This piece closes the right side of a toy robot's pelvis and carries the leg's two upper pivots. Measure from the hip axis at the robot's centre plane.

- Leg crank: journal 10 mm across at 19.7 mm out, tapering to 9.8 mm at 29.3 mm. It turns 15 degrees each way; its arm lies inboard.
- Rear link: eye 5 mm thick, bore 6.6 mm, centred 39 mm out and 13.5 mm behind.
- Left block: meets ours at the centre plane, 10 mm below, with a socket 5.4 mm wide and 1 mm deep. Its 2.6 mm screw reaches 5 mm into ours.
- Pelvis ribs, 6.7 to 8 mm out: a 7.9 mm hole round that joint, and a slot 6.2 mm long from 6.6 to 8.6 mm above the axis.
- Motor plug: 6.2 mm passage, 8.5 mm behind and 8.2 mm below.
- Thigh: runs 29.3 mm out.
- Pelvis shells: leave the opening that this block fills. Its inner edge rises straight, 9.7 mm out, to 16 mm below the axis, then runs through 11.6 mm out, 6 mm below, and 18.2 mm out, 3.8 mm above, to 26.4 mm out, 11.4 mm above; the two middle corners are rounded to about 25 mm. The opening narrows by 3 degrees a side toward front and back.

Worst load: 190 N along the link. 100,000 a year.

The link's 190 N settles the peg. It acts 10 mm outside the block's face, where the peg's root is 9 mm across with a 3.6 mm core: 1,900 / 70 = 27 MPa, against about 40 MPa at yield for ABS. The peg itself is 6.4 mm, which gives the eye 0.2 mm of play. Its core stops 2 mm before the shoulder, so the loaded end is solid.

The block is an injection-moulded ABS shell with 1.3 mm walls. The hip bearing is a boss about 9 mm long. Its bore tapers from 10.2 mm at the same 0.6 degrees as the journal, so the play stays even and the core still draws.

A 7.6 mm post runs to the centre plane and ends in a 5.2 mm spigot with a 2.1 mm pilot hole for the screw. Above the axis, a flat tongue enters the rib's slot and stops the block turning about that post. Ribs tie post, bearing and peg together. The plug's port is cored from inside and narrows to 6.17 mm at the outer face, 0.03 mm under the passage asked for; the plug, 4.5 by 3.4 mm and so 5.6 mm across its corners, still passes. The core must be made 0.05 mm wider, which gives 6.22 mm at that face.

The model, in CadQuery:

```python
"""Right hip block. The robot faces -y and this side is -x; z = 0 is the floor, so the hip axis lies at z = 141."""

import math
import cadquery as cq

FRONT, BACK = -1, 1  # halves that part across y
LEFT, RIGHT = 1, -1
SIDES = (LEFT, RIGHT)
TRUNK_WALL = 1.3
DRAFT = 1.0
CORE_DRAFT = 0.6  # bosses, ribs and bores
SHUT_DRAFT = 3.0  # edges along which the halves of a mould shut on each other
CLOSE_PLAY = 0.2
LEAD_IN = 0.3
SCREW_PILOT, SCREW_BOSS, SCREW_WELL, SCREW_TUBE = 2.1, 5.2, 5.3, 7.6
SPIGOT = 1  # a boss enters the other half's tube so far, which locates the halves
HIP_Z, HIP_SIDE = 141, 29
LEG_X = 39  # the seam of thigh and knee
LINK_SPAN = 13.5  # from the thigh's pivots to the rear link's
FACET_ROUND = 2
PELVIS_TOP = 156.5
GROIN = (10, -13, 0, -20.8, 142)
HIPS = {
    FRONT: (GROIN, (8, 9, 0, -20.8, 145.5), (20, 0, 29, -13, 140), (42, 35, 22, -15, 148), (88, 38, 29, 0, 147.5), (90, 0, HIP_SIDE, 0, 140), (22, -62, 10.5, -15, 125), (72, -78, 29, 0, 127.5)),
    BACK: ((180, -3, 0, 21.5, 148), (180, 22, 0, 21.5, 150.5), (160, -3, 19.7, 19, 141), (135, 33, 23, 17, 149), (92, 38, 29, 0, 147.5), (90, 0, HIP_SIDE, 0, 140), (155, -58, 11, 20, 126), (108, -78, 29, 0, 127.5)),
}
HIP_LINE = ((9.7, 112), (9.7, 125), (11.6, 135, 25), (18.2, 144.8, 25), (26.4, 152.4), (44, 160), (44, 112))
PELVIS_RIB_X = 6.7
HIP_POST_Z, HIP_TONGUE = 131, (147.7, 149.5, 3)  # tongue: from z, to z, half width
HIP_CRANK_X = 18.2
HIP_CRANK_T = 3
HIP_JOURNAL = 10
WIRE_PORT, WIRE_PORT_D = (8.5, 132.8), 6.2  # a motor's plug goes through it
LINK_T = 5
LINK_PEG = 6.4


def contour(points, y, grow=0.0):
    """The edges of a closed outline through corners (x, z) or (x, z, radius), grown outward all round."""
    corners, edges = [cq.Vector(p[0], p[1], 0) for p in points], []
    hand = math.copysign(1, sum(a.cross(b).z for a, b in zip(corners, corners[1:] + corners[:1])))
    stations = []
    for k, (here, point) in enumerate(zip(corners, points)):
        before, after = here - corners[k - 1], corners[(k + 1) % len(corners)] - here
        come, go = before.normalized(), after.normalized()
        out_in, out_go = (cq.Vector(w.y, -w.x, 0) * hand for w in (come, go))
        tip = here + (out_in + out_go) * (grow / (1 + out_in.dot(out_go)))
        if len(point) < 3:
            stations.append([tip])
            continue
        turn = math.atan2(come.cross(go).z, come.dot(go))
        half, convex = math.tan(abs(turn) / 2), math.copysign(1, turn * hand)
        r = min(point[2], 0.47 * min(before.Length, after.Length) / half) + grow * convex
        stations.append([tip - come * (r * half), tip + (go - come).normalized() * (r * (math.hypot(1, half) - 1)), tip + go * (r * half)])
    stations = [[cq.Vector(p.x, y, p.y) for p in station] for station in stations]
    for station, following in zip(stations, stations[1:] + stations[:1]):
        if len(station) == 3:
            edges.append(cq.Edge.makeThreePointArc(*station))
        edges.append(cq.Edge.makeLine(station[-1], following[0]))
    return edges


def walled(rims):
    """The solid between outlines that have the same corners."""
    faces = [cq.Face.makeFromWires(cq.Wire.assembleEdges(rim)) for rim in (rims[0], rims[-1])]
    for foot, top in zip(rims, rims[1:]):
        for a, b in zip(foot, top):
            if a.geomType() == "LINE":
                quad = [a.startPoint(), a.endPoint(), b.endPoint(), b.startPoint()]
                faces.append(cq.Face.makeFromWires(cq.Wire.makePolygon(quad, close=True)))
            else:
                faces.append(cq.Face.makeRuledSurface(a, b))
    return cq.Workplane(obj=cq.Solid.makeSolid(cq.Shell.makeShell(faces)))


def faceted(facets, inset=0.0):
    """A convex body with rounded edges, the same on both sides, inset below its facets (bearing from the front, lean upward, x, y, z)."""
    core = box(-60, 60, -60, 60, 100, PELVIS_TOP - FACET_ROUND)
    for bearing, lean, x, y, z in dict.fromkeys(facets):
        level, up = polar(1, lean)
        for s in SIDES if bearing % 180 else (LEFT,):
            normal = cq.Vector(*polar(level, s * bearing - 90), up)
            facet = cq.Plane(cq.Vector(s * x, y, z) - normal * FACET_ROUND, normal=normal)
            core = core.cut(cq.Workplane(facet).rect(400, 400).extrude(200))
    rind = core.solids().val().shell([], FACET_ROUND - inset)
    skin = max(rind.Shells(), key=lambda shell: shell.Area())
    return cq.Workplane(obj=cq.Solid.makeSolid(skin))


def box(x0, x1, y0, y1, z0, z1):
    return cq.Workplane("XY", origin=(x0, y0, z0)).box(x1 - x0, y1 - y0, z1 - z0, centered=False)


def post(y, z, start, end, d, draft=0.0):
    """A round post or hole along x, d across at its start; it widens toward its end by the draft."""
    length, at, way = end - start, cq.Vector(start, y, z), cq.Vector(1, 0, 0)
    if draft:
        return cq.Workplane(obj=cq.Solid.makeCone(d / 2, d / 2 + length * math.tan(math.radians(draft)), length, at, way))
    return cq.Workplane(obj=cq.Solid.makeCylinder(d / 2, length, at, way))


def hole(y, z, start, end, d):
    """A cored hole, d across at its mouth."""
    return post(y, z, start, end, d, -CORE_DRAFT)


def seat_hole(y, z, start, end, d, lead=LEAD_IN, draft=0.0):
    """A hole for a pin or peg, with a lead-in at its start."""
    narrow = (end - start) * math.tan(math.radians(draft))
    return turned(((d / 2 + lead, start), (d / 2, start + lead), (d / 2 - narrow, end)), y, z)


def rib(y0, y1, z0, z1, start, end):
    """A rib that has its size at its free edge, and thickens toward the wall."""
    wide, high, length = y1 - y0, z1 - z0, end - start
    grow = length * math.tan(math.radians(CORE_DRAFT))
    return cq.Workplane("YX", origin=(start, y0, z1)).wedge(wide, length, high, -grow, -grow, wide + grow, high + grow, centered=False)


def turned(profile, y, z):
    """A body of revolution from corners (radius, place along x), closed along the axis."""
    corners = [(x, r) for r, x in profile] + [(profile[-1][1], 0), (profile[0][1], 0)]
    return cq.Workplane("XY", origin=(0, y, z)).polyline(corners).close().revolve(360, (0, 0, 0), (1, 0, 0))


def polar(r, degrees):
    return r * math.cos(math.radians(degrees)), r * math.sin(math.radians(degrees))


def hip_skin(inset=0.0):
    return faceted((*HIPS[FRONT], *HIPS[BACK]), inset).intersect(box(2, 40, -30, 30, 100, 170))


def hip_room():
    """The place of a hip block, 0.4 clear of the trunk's shells."""
    return walled([contour(HIP_LINE, y, -0.4 - (abs(y) + 2) * math.tan(math.radians(SHUT_DRAFT))) for y in (-50, 0, 50)])


def hip_block():
    """The block on the +x side, with the hole for the screw's thread."""
    z0, z1, wide = HIP_TONGUE
    room = hip_room()
    tube = post(0, HIP_POST_Z, 0, 40, SCREW_TUBE, CORE_DRAFT)
    tongue = rib(-wide + 0.05, wide - 0.05, z0 + 0.05, z1 - 0.05, PELVIS_RIB_X - 1, 35)
    bearing = post(0, HIP_Z, HIP_CRANK_X + HIP_CRANK_T / 2 + 0.15, 40, HIP_JOURNAL + 3, CORE_DRAFT)
    peg, root = LEG_X - LINK_T / 2 - 0.2, HIP_CRANK_X + HIP_CRANK_T / 2 + 1.5
    r, tip = LINK_PEG / 2, peg + LINK_T + 0.2
    webs = [rib(-2.6, 2.6, low, high, root - 0.9, 40) for low, high in ((HIP_POST_Z + 3, HIP_Z - 5.6), (HIP_Z + 5.6, z0 + 0.5))]
    brace = [post(LINK_SPAN, HIP_Z, root, 40, 8.4, CORE_DRAFT), rib(5.7, LINK_SPAN - 3, HIP_Z - 1, HIP_Z + 1, root + 0.5, 40)]

    hollow = hip_skin(TRUNK_WALL)
    for solid in (tube, tongue, bearing, *brace, *webs):
        hollow = hollow.cut(solid)

    block = (
        hip_skin()
        .union(post(0, HIP_Z, 27, HIP_SIDE, HIP_JOURNAL + 3.6))
        .union(turned(((r + 1.8, 18), (r + 1, peg), (r + 0.25, peg), (r, peg + 0.25), (r - 0.05, tip - 0.4), (r - 0.4, tip)), LINK_SPAN, HIP_Z))
        .cut(hollow)
        .intersect(room)
        .union(tube.cut(room).cut(box(20, 50, -20, 20, 0, 200)))
        .union(tongue.cut(room).cut(box(30, 50, -20, 20, 0, 200)))
        .union(post(0, HIP_POST_Z, -SPIGOT, 0.5, SCREW_BOSS))
    )
    holes = [
        seat_hole(0, HIP_Z, root - 1.4, 31, HIP_JOURNAL + CLOSE_PLAY, draft=CORE_DRAFT),
        hole(*WIRE_PORT, 18, 31, WIRE_PORT_D + 0.2),
        post(LINK_SPAN, HIP_Z, 18, peg - 2, 4, -DRAFT),
        turned(((SCREW_PILOT / 2, -2), (SCREW_PILOT / 2, 7), (SCREW_WELL / 2, 7), (SCREW_WELL / 2 + 0.3, 35)), 0, HIP_POST_Z),
    ]
    for solid in holes:
        block = block.cut(solid)
    return block


def make_right_hip_block():
    return hip_block().mirror("YZ")


result = make_right_hip_block()
```
